- Job: carries a welding table and a robot pedestal as one unit that is lifted, moved and levelled on site.
- Datum: x = 0, y = 0 under the table's middle; the robot is toward +y.
- Table legs, 89 mm across, each with an M16 screw from below: (±700, ±450).
- Pedestal foot, 600 x 500 mm, centred on (0, 1030): M16 screws from below at (±60, 880) and (±60, 1180); M16 floor anchors pass at (±265, 815) and (±265, 1245).
- Ten levelling feet with M20 stems: x = ±700 at y = -540, 350 and 1240; x = 0 at y = -540 and 1240; (±150, 880).
- Loads: about 2 kN a leg; 3 kN m of tilt at the pedestal; lifted by crane, 1,180 kg in all.
- Room: 1.9 x 2.2 m of floor.
- Workshop floor, spatter; people work along its edges.
- 300 a year.

Everything here is a hole in a flat face, so one laser-cut plate of S235 does the job without a welded frame that would warp. It measures 1,700 x 2,000 mm with 20 mm corners and reaches past all feet.

Lifting sets the thickness. With the whole 11.6 kN taken at mid-length between lifting points 1,880 mm apart, the moment is 5.5 kN m. At 20 mm thick that gives 5.5 x 10⁶ / (1,700 x 20² / 6) = 49 MPa and about 7 mm of sag along the plate, so the cell is levelled again after each move. The same 20 mm gives the M20 stems a full thread, with no welded nuts.

The lifting holes are 22 mm, 60 mm in from each corner. The cell is lifted with a frame of 1,580 x 1,880 mm held above the arm, so that the slings hang upright, as the sum above takes them, and the front pair passes 90 mm in front of the table. Slings that run to a single hook would bear on the edge of the table, whose top is 550 mm above the plate, unless the hook hung 5.7 m above the plate. A label beside each lifting hole therefore says to lift only with the frame. Screws and anchors get 17.5 mm clearance holes. The edges are broken by 0.5 mm for hands and for the paint.

The model, in CadQuery:

```python
"""Base plate. z = 0 is the floor; the feet hold the plate from 120 to 140 above it."""

import cadquery as cq

EDGE = 0.5  # off the plates' edges that a hand meets
PLATE_L, PLATE_W, PLATE_T, PLATE_R = 2000, 1700, 20, 20
PLATE_Y, PLATE_TOP = 350, 140
FOOT_M = 20
FOOT_PITCH_X = 700
FOOT_PITCH_Y = 890
LIFT_D, LIFT_INSET = 22, 60  # for upright slings from a lifting frame; slings to a single hook would bear on the table
TABLE_L = 1500
TABLE_W = 1000
GRID = 100
PEDESTAL_Y = 1030
PEDESTAL_FOOT = (600, 500, 20)
PEDESTAL_FEET, PEDESTAL_BOLT_AT, CORNER_INSET = (150, -150), (60, 150), 35
ANCHOR_M = 16
CLEAR = {3: 3.4, 4: 4.5, 5: 5.5, 6: 6.6, 8: 9, 10: 11, 12: 13.5, 16: 17.5}


def corners(u, v, centre=(0, 0)):
    """Four points, counter-clockwise, u and v to each side of the centre."""
    return [(centre[0] + a * u, centre[1] + b * v) for a, b in ((1, 1), (-1, 1), (-1, -1), (1, -1))]


LEGS = corners((TABLE_L - GRID) / 2, (TABLE_W - GRID) / 2)
FRONT_FEET = [(way * PEDESTAL_FEET[0], PEDESTAL_FEET[1]) for way in (1, -1)]
FEET = [*[(i * FOOT_PITCH_X, PLATE_Y + k * FOOT_PITCH_Y) for i in (-1, 0, 1) for k in (-1, 0, 1) if i or k], *[(x, PEDESTAL_Y + y) for x, y in FRONT_FEET]]
PEDESTAL_BOLTS = corners(*PEDESTAL_BOLT_AT, (0, PEDESTAL_Y))
ANCHOR_HOLES = corners(PEDESTAL_FOOT[0] / 2 - CORNER_INSET, PEDESTAL_FOOT[1] / 2 - CORNER_INSET, (0, PEDESTAL_Y))
LIFT_HOLES = corners(PLATE_W / 2 - LIFT_INSET, PLATE_L / 2 - LIFT_INSET, (0, PLATE_Y))

plate = (
    cq.Workplane("XY", origin=(0, PLATE_Y, PLATE_TOP - PLATE_T))
    .box(PLATE_W, PLATE_L, PLATE_T, centered=(True, True, False))
    .edges("|Z")
    .fillet(PLATE_R)
    .faces("|Z")
    .edges()
    .chamfer(EDGE)
)

result = (
    plate.faces(">Z")
    .workplane(origin=(0, 0, PLATE_TOP))
    .pushPoints(FEET)
    .hole(FOOT_M)
    .pushPoints(LEGS + PEDESTAL_BOLTS + ANCHOR_HOLES)
    .hole(CLEAR[ANCHOR_M])
    .pushPoints(LIFT_HOLES)
    .hole(LIFT_D)
)
```
